Please design the hollow piece that hangs a suction cup from a gripper's arm and passes the air through. Datum: the arm's underside, z up.

The arm is 2.28 mm thick with a 16.3 mm hole. An M16 x 1 nut, 8 mm high, tightens on its top. Below, the cup has a G1/8 male thread 6 mm long and a sealing ring 14 mm wide and 1 mm thick. It must seat at z -3.2 to be level with a fixed cup elsewhere. Above, an elbow with an M5 thread 4 mm long and a 0.5 mm sealing ring must sit no lower than the nut's top, give or take 0.2 mm.

The cup pulls with up to 42 N, and people push it with 100 N. Air may be damp. Yearly need: 2,400.

Everything here is round about one axis, and the loads are small, so the stem is turned from 6061-T6 bar and left bare. One end is made from the bar, the other in soft jaws.

A flange 22 mm wide and 3.2 mm thick bears on the arm from below, and its face is the cup's seat. The M16 x 1 part is 10.2 mm long. It ends 0.08 mm below the nut's top, so the elbow seals on the stem.

Two ports share 13.4 mm of length. The G1/8 port is 9 mm deep with 7.4 mm of thread. That is too short for a tap's lead, so the thread is cut with a threading bar. It leaves 4.4 mm above for the M5 thread, of which the elbow uses 3.5 mm. Between the G1/8 thread and the root of the M16 there is still 2.5 mm of wall.

CAD program (CadQuery, mm):

```python
"""Cup stem."""

import cadquery as cq

M5_D = 5
G18_D, G18_CORE = 9.73, 8.8  # G1/8, ISO 228
STEM_THREAD_D = 16
LEAD_IN = 0.4
STEM_FLANGE_D, STEM_FLANGE_H, STEM_FLANGE_R = 22, 3.2, 1
STEM_L = 10.2
PORT_THREAD_L, STEM_PORT_DEPTH = 7.4, 9  # every G1/8 port has the full thread of ISO 16030

stem = (
    cq.Workplane("XY")
    .circle(STEM_FLANGE_D / 2)
    .extrude(-STEM_FLANGE_H)
    .faces("<Z")
    .edges()
    .fillet(STEM_FLANGE_R)
    .faces(">Z")
    .workplane()
    .circle(STEM_THREAD_D / 2)
    .extrude(STEM_L)
    .faces(">Z")
    .edges()
    .chamfer(2 * LEAD_IN)
)

# cup port, cut with a threading bar: the stem is too short for a tap's lead
stem = (
    stem.faces("<Z")
    .workplane()
    .cskHole(G18_D, G18_D + LEAD_IN, 90, depth=PORT_THREAD_L)
    .faces("<Z")
    .workplane()
    .hole(G18_CORE, STEM_PORT_DEPTH)
)

# elbow port, threaded through into the cup port
stem = stem.faces(">Z").workplane().cskHole(M5_D, M5_D + LEAD_IN, 90)

result = stem
```
